This floor ties together a sweeper robot's welded frame, outdoors, 200 a year; in mm, x runs rearward from the rear axle and y from the centre line. It is welded onto 40-wide rails at y ±255, x -930 to 190, 40-wide cross tubes between them at x -715, -585 and -60, and two S235 ribs (tube 20 wide, 40 deep, wall 3) at y ±58, from x -990 back to the first cross tube. It takes an 80 steering housing at x -874 (four M8, 104 circle), M8 rods (-15, ±215), M6 (-15, ±28), M5 (-510, ±48), M10 nozzles (-982, ±153), 36 × 43.5 fixed channels (-104, ±150), and grommets: 32 × 18 (-887, ±184; -750, ±222), 38 × 78 (-110, 0), 20 round (-650, 0; -965, 0). Clear 36 × 43.5 posts (-929, ±105; -794, ±178) moving 12 rearward, a 117 × 168 funnel (-357, 0) moving 8 rearward, and a 400-wide bay behind x 20; the steered wheel pushes 2,060 N up and 1,030 N sideways, 337 below.

The steering head sets the thickness. The side force gives 1,030 × 0.337 = 347 N m at the plate. The four bolts stand 73.5 mm apart in a square, so two take 2,360 N each, plus 515 N of the upward push. An 8 mm plate gives M8 threads one diameter of depth, and the bolts need no nuts underneath. The ribs take the bending. Even without the plate's help, the more loaded one carries 347 / 0.116 + 1,030 = 4,020 N, 139 mm ahead of the cross tube. That is 559 N m on a section modulus of 2,800 mm³, or 200 N/mm², and S235 yields at 235.

S235 welds well to the rails. The plate's long edges stop 3 mm inside the rails' outer faces, which leaves a ledge for the weld.

One laser-cut blank holds every window and hole, so their places hold to one another. The fixed channels fit their windows closely, which locates them for welding. The rails, cross tubes and ribs have no such windows, and need a welding jig. The moving posts have at least 5 mm all round, including their rearward travel. The funnel's window is offset to the rear for the same reason.

Behind x 20 only two strips remain, on the rails, and the bay between them is open. At the front the plate narrows to 330 mm.

CAD program (build123d, mm):

```python
"""Deck."""

import math
from build123d import *

RAIL = 40
FRAME_Y = 275
DECK_T = 8
RAIL_X = (-930, 190)
STEER_X = -874
HOUSING_D = 80
STEER_PCD = 104
LINK = 160
CHANNEL_W = 43.5
CHANNEL_LEG = 36
PIVOT_IN = 22
FRONT_LIFT = (-765, 105)
INNER_LIFT = (-630, 178)
PICKUP_LIFT = (-108, 150)
THROAT_WAY = (-64, 72, 90)
DUCT_X = -357
GUIDE_AT = (-15, 215)
RAM_FOOT_Y = 28
PUMP_AT = (-510, 0)
PUMP_SCREW_Y = 48
NOZZLE_AT = (-982, 153)
GROMMETS = {"Bulkhead grommet": (138, 32, 8), "Axle grommet": (40, 38, 8), "Round grommet": (0, 20, 8), "Slot grommet": (14, 18, 8), "Board grommet": (184, 16, 4)}  # span, width, depth
ARM_WAY, INNER_WAY, ROLLER_WAY, BUMPER_WAY, AXLE_WAY = (-894, 184), (-757, 222), (-650, 0), (-965, 0), (-110, 0)
Z = Vector(0, 0, 1)
SIDES = (-1, 1)  # left, right


def sin(degrees):
    return math.sin(math.radians(degrees))


def cos(degrees):
    return math.cos(math.radians(degrees))


def outline(*corners):
    """A face through corners (u, v) or (u, v, radius); a list of points among them is a spline."""
    runs = []
    for k, c in enumerate(corners):
        if isinstance(c, list):
            runs.append(Edge.make_spline([Vector(*p) for p in c]))
        elif len(c) == 2 or not c[2]:
            runs.append(Vector(*c[:2]))
        else:
            before, after = corners[k - 1], corners[(k + 1) % len(corners)]
            p = Vector(*c[:2])
            a, b = [(Vector(*(n[i] if isinstance(n, list) else n)[:2]) - p).normalized() for n, i in ((before, -1), (after, 0))]
            half = a.get_angle(b) / 2
            reach = c[2] * cos(half) / sin(half)
            runs.append(Edge.make_three_point_arc(p + a * reach, p + (a + b).normalized() * (c[2] / sin(half) - c[2]), p + b * reach))
    edges = []
    for run, following in zip(runs, runs[1:] + runs[:1]):
        a, b = run @ 1 if isinstance(run, Edge) else run, following @ 0 if isinstance(following, Edge) else following
        edges += [run] * isinstance(run, Edge) + ([Edge.make_line(a, b)] if (a - b).length > 1e-6 else [])
    face = Face(Wire(edges))
    return face if face.normal_at().Z > 0 else -face


def disc(d, centre=(0, 0)):
    return Face(Wire.make_circle(d / 2, Plane((*centre, 0))))


def slot(a, b, width):
    """A slot between two centres."""
    a, b = Vector(*a), Vector(*b)
    on = (b - a).normalized() * width / 2
    off = Z.cross(on)
    return Face(Wire([Edge.make_line(a - off, b - off), Edge.make_three_point_arc(b - off, b + on, b + off), Edge.make_line(b + off, a + off), Edge.make_three_point_arc(a + off, a - on, a - off)]))


def panel(u0, u1, v0, v1, radius=0):
    """A rectangle with round corners."""
    return outline((u0, v0, radius), (u1, v0, radius), (u1, v1, radius), (u0, v1, radius))


def round_about(pcd, count, start=45, centre=(0, 0)):
    return [(centre[0] + pcd / 2 * cos(start + 360 * k / count), centre[1] + pcd / 2 * sin(start + 360 * k / count)) for k in range(count)]


def plate(face, thickness, holes=(), windows=()):
    """A flat piece on z = 0; holes: (diameter, centres)."""
    with BuildPart() as part:
        with BuildSketch():
            add(face)
            for window in windows:
                add(window, mode=Mode.SUBTRACT)
            for d, centres in holes:
                with Locations(*centres):
                    Circle(d / 2, mode=Mode.SUBTRACT)
        extrude(amount=thickness)
    return part.part


def cable_way(name, centre=(0, 0), by=0):
    """The opening for a grommet."""
    (span, width, _), (a, b) = GROMMETS[name], centre
    return slot((a, b - span / 2), (a, b + span / 2), width + 2 * by) if span else disc(width + 2 * by, centre)


def mirrored(points):
    return [(x, s * y) for x, y in points for s in SIDES]


edge = [(-995, 165, 20), (RAIL_X[0] - 5, FRAME_Y - 3, 20), (RAIL_X[1], FRAME_Y - 3), (RAIL_X[1], FRAME_Y - RAIL - 3), (20, FRAME_Y - RAIL - 3, 10)]
posts = [panel(x - LINK - PIVOT_IN - 5, x - LINK + 32, s * y - 28, s * y + 28, 5) for x, y in (FRONT_LIFT, INNER_LIFT) for s in SIDES]
web, half = PICKUP_LIFT[0] + PIVOT_IN, CHANNEL_W / 2 + 0.1
posts += [panel(web - CHANNEL_LEG - 0.5, web, s * PICKUP_LIFT[1] - half, s * PICKUP_LIFT[1] + half) for s in SIDES]
span, width, _ = GROMMETS["Slot grommet"]
ways = [slot((x, y), (x + span, y), width) for x, y in mirrored([ARM_WAY, INNER_WAY])] + [cable_way("Axle grommet", AXLE_WAY)]
ways.append(panel(DUCT_X + THROAT_WAY[0], DUCT_X + THROAT_WAY[1], -THROAT_WAY[2], THROAT_WAY[2], 60))

result = plate(outline(*edge, *[(c[0], -c[1], *c[2:]) for c in edge[::-1]]), DECK_T, windows=posts + ways, holes=[
    (HOUSING_D + 0.5, [(STEER_X, 0)]), (8, round_about(STEER_PCD, 4, centre=(STEER_X, 0))), (5, mirrored([(PUMP_AT[0], PUMP_SCREW_Y)])),
    (9, mirrored([GUIDE_AT])), (6.6, mirrored([(GUIDE_AT[0], RAM_FOOT_Y)])), (10, mirrored([NOZZLE_AT])), (20, [ROLLER_WAY, BUMPER_WAY])])
```
